Last wheel in the train of a thin servo, fast on the output shaft.
- Driving pinion: 11 teeth, module 0.3, pressure angle 25°, profile shift +0.5, at 6.0 mm centres. Backlash 0.03 mm, half of it from this gear.
- Stall torque at the shaft is 0.785 N m, now and then, in both directions.
- The shaft has a serration of 21 straight-flanked teeth, 5.7 mm over the tips and 5.2 mm at the roots, with tips rounded to R0.12. It is sintered and gauged over pins, and may be 0.01 mm over or 0.012 mm under its size. At its lower end a 45° cone widens to 5.8 mm. The gear comes on from above and must not work loose.
- The housing bore round the gear is 9.2 mm. Between the wheel below and the housing roof there are 3.4 mm.
- Greased, -10 to +50 °C; 3,000 a year.

Centres of 6.0 mm at module 0.3 make 40 teeth in all, so this gear has 29. A shift of -0.5 balances the pinion's and brings the outside to 9.0 mm, which clears the bore by 0.1 mm.

At stall the teeth carry 785 / 4.35 = 180 N. I use nearly all the height there is, a face of 3.05 mm, and case-hardened 16MnCr5. Module 0.3 can be hobbed, so the gear is turned from bar, broached, hobbed, hardened and ground to width.

The hole follows the shaft's serration with 0.012 mm of press at nominal size. Its notches are rounded to match the shaft's tips, because a sharp notch in a hard, stretched rim would start a crack. About 1 mm of rim remains between them and the tooth roots. The 0.3 mm chamfer at the lower face leads the gear on and then seats on the shaft's cone. The tooth ends are chamfered 0.1 mm.

The press alone doesn't hold every gear. On a shaft 0.012 mm under its size none of it is left, and any growth of the hole in hardening comes on top, so by the press alone such a gear could work loose. I therefore join it by press and high-strength retaining compound, put on degreased steel, wiped off the rest of the shaft and cured before greasing. At a cautious 10 N/mm² over π × 5.45 × 3.05 = 52 mm² the compound holds 520 N, which at a radius of 2.7 mm is 1.4 N m against the 0.785 N m of stall, even without the serration's help.

The part in FreeCAD (millimetres):

```python
"""Output gear."""

import math
import FreeCAD as App
import Part
from FreeCAD import Vector

LEAD_IN = 0.3
SMALL_CHAMFER = 0.1
# pinion 4 to the output gear
MODULE, WHEEL, ANGLE, WHEEL_SHIFT, FACE, THINNING = 0.3, 29, 25, -0.5, 3.05, 0.015
SPLINE_TEETH = 21
SPLINE_LAND = 0.1
SERRATION_D, SERRATION_ROOT_D, SERRATION_PRESS = 5.7, 5.2, 0.012  # keys the output gear; its end is the upper bearing's shoulder
SERRATION_TIP_R = 0.12  # leaves no sharp notch in the gear's hard rim


def polar(r, angle):
    return Vector(r * math.cos(angle), r * math.sin(angle), 0)


def mouth(d, z, way, size=LEAD_IN):
    """A lead-in chamfer on a bore that opens at z; way is 1 if it opens upward."""
    return Part.makeCone(d / 2 + size, d / 2, size, Vector(0, 0, z), Vector(0, 0, -way))


def rim(d, z, way, size=SMALL_CHAMFER):
    """A chamfer round toothed work that ends at z; way is 1 at its upper end."""
    points = [
        Vector(d / 2 - size, 0, z),
        Vector(d / 2 + size, 0, z),
        Vector(d / 2 + size, 0, z - 2 * way * size),
    ]
    section = Part.Face(Part.makePolygon(points + points[:1]))
    return section.revolve(Vector(0, 0, 0), Vector(0, 0, 1), 360)


def tip_d(module, teeth, shift, addendum=1):
    return module * (teeth + 2 * shift + 2 * addendum)


def gear_sketch(module, teeth, angle, shift, thinning, outside):
    """Involute teeth with round roots; one tooth is centred on +X."""
    alpha, pitch_r = math.radians(angle), module * teeth / 2
    base_r = pitch_r * math.cos(alpha)
    root_r, tip_r = pitch_r + module * (shift - 1.25), outside / 2
    start_r = max(base_r, root_r + 0.2 * module)
    width = module * (math.pi / 2 + 2 * shift * math.tan(alpha)) - thinning

    def involute(angle):
        return math.tan(angle) - angle

    def spline(points):
        curve = Part.BSplineCurve()
        curve.interpolate(points)
        return curve.toShape()

    radii = [start_r + (tip_r - start_r) * (i / 4) ** 1.5 for i in range(5)]
    flank = [(r, width / 2 / pitch_r + involute(alpha) - involute(math.acos(min(base_r / r, 1)))) for r in radii]
    step = 2 * math.pi / teeth
    edges = []
    for at in (k * step for k in range(teeth)):
        rising = [polar(r, at - half) for r, half in flank]
        falling = [polar(r, at + half) for r, half in reversed(flank)]
        edges += [
            spline(rising),
            Part.Arc(rising[-1], polar(tip_r, at), falling[0]).toShape(),
            spline(falling),
            Part.Arc(falling[-1], polar(root_r, at + step / 2), polar(start_r, at + step - flank[0][1])).toShape(),
        ]
    return Part.Face(Part.Wire(edges))


def spline_sketch(outside, root, tip_r):
    """Straight-flanked serrations with a land at tip and root."""
    step, corners = 2 * math.pi / SPLINE_TEETH, []
    for k in range(SPLINE_TEETH):
        for d, middle in ((outside, k * step), (root, (k + 0.5) * step)):
            for angle in (middle - SPLINE_LAND / d, middle + SPLINE_LAND / d):
                corners.append(polar(d / 2, angle))

    # each corner as its points along the outline: three on a rounded tip, one at a root
    rounded = []
    for i, corner in enumerate(corners):
        if corner.Length < (outside + root) / 4:
            rounded.append([corner])
            continue
        back = (corners[i - 1] - corner).normalize()
        ahead = (corners[(i + 1) % len(corners)] - corner).normalize()
        half = back.getAngle(ahead) / 2
        inward = (back + ahead).normalize()
        rounded.append([
            corner + back * (tip_r / math.tan(half)),
            corner + inward * (tip_r / math.sin(half) - tip_r),
            corner + ahead * (tip_r / math.tan(half)),
        ])

    edges = []
    for i, points in enumerate(rounded):
        if len(points) == 3:
            edges.append(Part.Arc(*points).toShape())
        edges.append(Part.LineSegment(points[-1], rounded[(i + 1) % len(rounded)][0]).toShape())
    return Part.Face(Part.Wire(edges))


def serrated_hole_sketch():
    """The output gear's hole, tight on the shaft's serration."""
    return spline_sketch(SERRATION_D - SERRATION_PRESS, SERRATION_ROOT_D - SERRATION_PRESS, SERRATION_TIP_R - SERRATION_PRESS / 2)


hole = serrated_hole_sketch()  # pressed on with retaining compound, since the smallest shaft leaves no press
pilot = SERRATION_ROOT_D

wheel_d = tip_d(MODULE, WHEEL, WHEEL_SHIFT)
gear = gear_sketch(MODULE, WHEEL, ANGLE, WHEEL_SHIFT, THINNING, wheel_d).extrude(Vector(0, 0, FACE))
for z, end in ((0, -1), (FACE, 1)):
    gear = gear.cut(rim(wheel_d, z, end))
gear = gear.cut(hole.extrude(Vector(0, 0, FACE)))
gear = gear.cut(mouth(pilot, 0, -1))

result = gear.removeSplitter()
Part.show(result)
```
